- Joins two plastic shells from behind, where they meet at the back of a machine's tower.
- Datum: the seam at the shells' outer surface, midway along the joined length.
- Shells: 2.5 thick with a 0.5 gap between them. Each falls away from the seam by 3°, so the back has a slight ridge.
- Screws: 3.5 self-tapping, 13 long, from outside through 4 mm holes. There are four, 9 to each side of the seam and 46 above and below the datum.
- Load: a knock or a push by hand. The two edges must stay level with each other.
- Indoors, 20 a year.

A flat strip would touch the shells only along its edges and pull the ridge flat when the screws are tightened. This one has the ridge's own shape: each half slopes by 3° and lies on the inner face of its shell.

It is 32 wide and 130 long, which leaves 7 beside each screw hole's centre and 19 beyond it at the ends. At 6 thick it gives the self-tapping screws enough to bite, in 2.8 holes that go right through so the tips can pass.

With 20 a year I print it in PETG, which is tough enough for screws that are taken out again. The section is the same from end to end, so it stands on its end on the printer and needs no support under the slopes.

CAD program (FreeCAD, mm):

```python
"""Seam strip. Both side shells are screwed to it, across their seam"""

import math
import FreeCAD as App
import Part
from FreeCAD import Vector

RIGHT, LEFT = HANDS = (-1, 1)
WALL = 2.5
DRAFT = 3
TOWER_BACK = [(20, 110), (412, 110), (288, 672, 62), (200, 672, 60), (122, 738, 60), (98, 860), (20, 860)]
STRIP_HALF, STRIP_T, STRIP_L, STRIP_SHARES = 16, 6, 130, (0.3, 0.46)  # half width, thickness, length; the screws' shares of the way up the wall


def tan(degrees):
    return math.tan(math.radians(degrees))


def hole(place, way, d, depth):
    """A round tool that goes down from place, against way."""
    return Part.makeCylinder(d / 2, depth, place, way * -1)


def behind_seam(half, thickness):
    """The section of a strip that lies inside a rear wall, across its seam."""
    ridge = [(-WALL - abs(y) * tan(DRAFT), y) for y in (-half, 0, half)]
    return ridge + [(x - thickness, y) for x, y in ridge[::-1]]


# x looks outward, z along the wall, from the middle of the strip
a, b = (Vector(p[0], 0, p[1]) for p in TOWER_BACK[1:3])
wall_length = (b - a).Length
middle = sum(STRIP_SHARES) / 2
BACK_SCREWS = [
    (Vector(-9 * tan(DRAFT), hand * 9, (share - middle) * wall_length), Vector(1, hand * tan(DRAFT), 0))
    for share in STRIP_SHARES
    for hand in HANDS
]

points = [Vector(x, y, -STRIP_L / 2) for x, y in behind_seam(STRIP_HALF, STRIP_T)]
strip = Part.Face(Part.makePolygon(points + points[:1])).extrude(Vector(0, 0, STRIP_L))
strip = strip.cut([hole(place, way, 2.8, WALL + STRIP_T + 1) for place, way in BACK_SCREWS])

result = strip
Part.show(result)
```
